Loose screws, 5 mm thick and 25 mm long, are tipped into a vibrating bowl. This part is the surface they land on, and it must send them outward to a ledge that climbs the wall.

Heights count from the bowl's underside, angles anticlockwise from the right, seen from above.

- In the middle it rests on a hub 50 mm in diameter, whose top is at 18.5 mm. A clamp cone with a 30 mm foot presses on it from above, and an M10 screw passes through.
- The wall has an inside radius of 104.5 mm. The screws should reach it at a height of 8 mm.
- The ledge is a strip 12 mm wide and 1.5 mm thick, on a middle radius of 98.4 mm. It starts at 285°, 0.15 mm below this part's face, and runs clockwise, rising 2.5 mm in the first 18°.
- Hub, wall and ledge are stainless 304. The M10 screw draws the hub down onto the frame below. A separate plate, welded to hub and wall, seats the bowl on that frame's rim, at 88 to 101 mm radius.
- Yearly need: 120.

Screws must drift to the wall from anywhere in the bowl, so the floor is a cone. It falls 12 mm between 27 and 104.4 mm radius, a slope of 8.8°. Since the clamping load goes down through the hub, and another plate seats the bowl on the frame's rim, 1.5 mm of stainless 304 is enough. A round blank is spun to shape, which takes only a turned former and suits 120 a year.

The crown is flat out to about 26 mm radius, so the 50 mm hub bears fully under it and the clamp cone sits level on top. An 11 mm hole passes the M10 screw. Two 5 mm tooling holes, 23 mm apart, disappear under the cone's foot.

A notch in the edge, from 267° to 285°, lets in the foot of the ledge, so that screws ride onto it without a step. It is 18° long because by then the ledge has risen 2.5 mm, and its underside is clear of the floor.

The floor is lined with polyurethane after welding, but not under the clamp cone: the lining would creep there and let the M10 screw go slack. So the crown is masked to 32 mm diameter before it is sprayed, which leaves 1 mm bare all round the cone's foot.

CAD program (build123d, mm):

```python
"""Screw bowl floor."""

import math
from collections import namedtuple
from build123d import *

UP = (0, 0, 1)
HOME = Location()
CUT = Mode.SUBTRACT
SIDES = {"left": -1, "right": 1}


def about(middle, size):
    return middle - size / 2, middle + size / 2


def mid(span):
    return sum(span) / 2


def polar(radius, angle, centre=(0, 0)):
    return centre[0] + radius * math.cos(math.radians(angle)), centre[1] + radius * math.sin(math.radians(angle))


def facing(at, way, x=None):
    return Plane(origin=at, z_dir=way, x_dir=x).location


CLEARANCE = {3: 3.4, 4: 4.5, 5: 5.5, 6: 6.6, 8: 9, 10: 11}
SUB_AT = {"left": (-574, 100, 107), "right": (579, 121, 137)}
BOWL_AT = {"left": (-579, 121), "right": (590, 140)}
TOP_FRAME_Z = (167, 175)
Coil = namedtuple("Coil", "r z start sweep rise")  # a helix from its lower end; the sweep is negative for clockwise
BOWL_T = 1.5
BOWL_FLOOR_Z = (8, 20)
BOWL_CROWN = 27
LEDGE_W = 12
SEAM = 0.1
TOOLING_HOLES, TOOLING_HOLE_D = about(0, 23), 5  # in a floor, under the clamp cone
BOWL_R, LEDGE_SWEEP = {"left": 114, "right": 106}, {"left": 742, "right": 701}
LEDGE_SUNK = 0.15
LEDGE_NOTCH = (18, 1.2, 1.6)
SPILL_ANGLES = {"left": (152, 175), "right": (304, 258)}
SCREW_LEDGE_Z = 104.6
TRACK_Z = (365, 377)
GROOVE = {"left": (8.4, 5), "right": (5.4, 5.5)}
DRIVES = {side: Pos(*BOWL_AT[side], SUB_AT[side][2]) for side in SIDES}
BOWLS = {side: DRIVES[side] * Pos(0, 0, TOP_FRAME_Z[1]) for side in SIDES}
OUTLET_Z = {side: tuple(z - BOWLS[side].position.Z for z in TRACK_Z) for side in SIDES}
LEDGE_END = {"left": OUTLET_Z["left"][1] - GROOVE["left"][1] - 2 * SEAM, "right": SCREW_LEDGE_Z}  # height of its middle


def grid(way, xs, ys, zs):
    xs, ys, zs = [v if isinstance(v, (list, tuple)) else [v] for v in (xs, ys, zs)]
    return [facing((x, y, z), way) for x in xs for y in ys for z in zs]


def boss(d, span, seats=(HOME,), mode=Mode.ADD):
    """A round of diameter d along the z of each seat."""
    with Locations(*(seat * Pos(0, 0, mid(span)) for seat in seats)):
        Cylinder(d / 2, abs(span[1] - span[0]), mode=mode)


def bore(d, span, seats=(HOME,)):
    boss(d, span, seats, CUT)


def outline(corners):
    """A sketch through corners (u, v) or (u, v, radius)."""
    turning = sum(a[0] * b[1] - a[1] * b[0] for a, b in zip(corners, [*corners[1:], corners[0]]))
    with BuildSketch() as sketch:
        Polygon(*(c[:2] for c in (corners if turning > 0 else corners[::-1])), align=None)
        for u, v, radius in (c for c in corners if len(c) == 3):
            fillet(sketch.vertices().sort_by_distance((u, v, 0))[0], radius)
    return sketch.sketch


def sector(radii, angles, centre=(0, 0)):
    with BuildSketch() as sketch:
        with BuildLine():
            for radius in radii:
                CenterArc(centre, radius, angles[0], angles[1] - angles[0])
            for angle in angles:
                Line(*(polar(radius, angle, centre) for radius in radii))
        make_face()
    return sketch.sketch


def pad(sketch, axis, span, mode=Mode.ADD, at=HOME):
    """Extrudes a sketch over a span of the axis. Its u, v are y, z along "x"; x, z along "y"; x, y along "z"."""
    plane = {"x": Plane.YZ.offset(min(span)), "y": Plane.XZ.offset(-max(span)), "z": Plane.XY.offset(min(span))}[axis]
    place = at * plane.location
    extrude(place * sketch, amount=abs(span[1] - span[0]), dir=Plane(place).z_dir, mode=mode)


def turn(corners, mode=Mode.ADD):
    """Revolves corners (radius, z) about z."""
    revolve(Plane.XZ * outline(corners), Axis.Z, mode=mode)


def bowl_floor_line(side):
    (low, high), rim = BOWL_FLOOR_Z, BOWL_R[side] - BOWL_T - SEAM
    return [(CLEARANCE[10] / 2, high), (BOWL_CROWN, high, 10), (rim, low)]


def floor_level(side, radius):
    _, (crown, high, _), (rim, low) = bowl_floor_line(side)
    return high - (high - low) * (radius - crown) / (rim - crown)


def ledge_notch(side):
    coil, (length, gap, radius) = ledge_coil(side), LEDGE_NOTCH
    inner = coil.r - LEDGE_W / 2 - gap
    with BuildSketch() as notch:
        add(sector((inner, BOWL_R[side] + 3), sorted(coil.start - SIDES[side] * angle for angle in (-math.degrees(SEAM / inner), length))))
        fillet(notch.vertices().sort_by_distance((0, 0, 0))[:2], radius)
    return notch.sketch


def ledge_coil(side):
    end_angle, end_z, sweep_by, r = SPILL_ANGLES[side][0], LEDGE_END[side], -SIDES[side] * LEDGE_SWEEP[side], BOWL_R[side] - BOWL_T - SEAM - LEDGE_W / 2
    foot = floor_level(side, r) - LEDGE_SUNK
    return Coil(r, foot - BOWL_T / 2, end_angle - sweep_by, sweep_by, end_z - foot)


side = "right"

# Lined with polyurethane after welding; the crown is masked to 32 mm diameter, so that the clamp cone bears on steel
top, notch = bowl_floor_line(side), ledge_notch(side)
with BuildPart() as part:
    turn(top + [(r, z - BOWL_T, *blend) for r, z, *blend in top[::-1]])
    pad(notch, "z", (0, BOWL_FLOOR_Z[1]), CUT)
    bore(TOOLING_HOLE_D, BOWL_FLOOR_Z, grid(UP, TOOLING_HOLES, 0, 0))

result = part.part
```
